Grip is what we're after: a light toy has to start, turn and spin on polished tables without scrabbling, and without leaving marks.

The wheel's seat is 17 mm across and 3.4 mm wide. From its inner edge, a ridge 0.6 mm high runs round it between 1.0 and 2.4 mm. The axle lies 11 mm above the floor. The housing leaves a radius of 11.8 mm round the axle and 0.6 mm on either side of the seat.

The toy weighs 2.4 N. A hard idler in the front of each foot bears part of it, so less than 1.2 N rests on each tyre, and at most 2.4 N on one if the toy tilts. When the toy spins on the spot, the tyre scrubs sideways and must stay on. It is fitted by hand, without glue. We need 120,000 a year, two to a toy.

A hard wheel would slip, so the tyre is a ring of soft TPE. It moulds like any other plastic, without the curing time of rubber, and the finished ring can be stripped off the core over its own groove.

It must hold without glue. The bore is moulded at 16.5 mm, 0.5 mm under the seat, so it sits stretched by 3%. A groove 0.7 mm deep takes the wheel's ridge, with 0.1 mm to spare, and stops the tyre from creeping off when it scrubs.

The outside is 22 mm, which the axle's height asks for. Stretching can add at most 0.25 mm to the radius, and that still leaves more than 0.5 mm to the housing.

The width is the seat's 3.4 mm. Both outer edges are rounded by 1 mm: the tread that touches is then only 1.4 mm wide, which lowers the scrub when the toy turns on the spot.

The model, in CadQuery:

```python
"""Tyre."""

import cadquery as cq

STRETCH = 0.25  # a soft ring is moulded so much under its seat, on the radius
TYRE_D = 22
HUB_D = 17
TYRE_W = 3.4

r = HUB_D / 2 - STRETCH
tyre = (
    cq.Workplane("XZ")
    .polyline([
        (r, 0),
        (TYRE_D / 2, 0),
        (TYRE_D / 2, TYRE_W),
        (r, TYRE_W),
        (r, TYRE_W - 0.95),
        (r + 0.7, TYRE_W - 1.05),
        (r + 0.7, 1.05),
        (r, 0.95),
    ])
    .close()
    .revolve(360, (0, 0, 0), (0, 1, 0))
    .edges(cq.selectors.RadiusNthSelector(-1))
    .fillet(1)
)

result = tyre
```
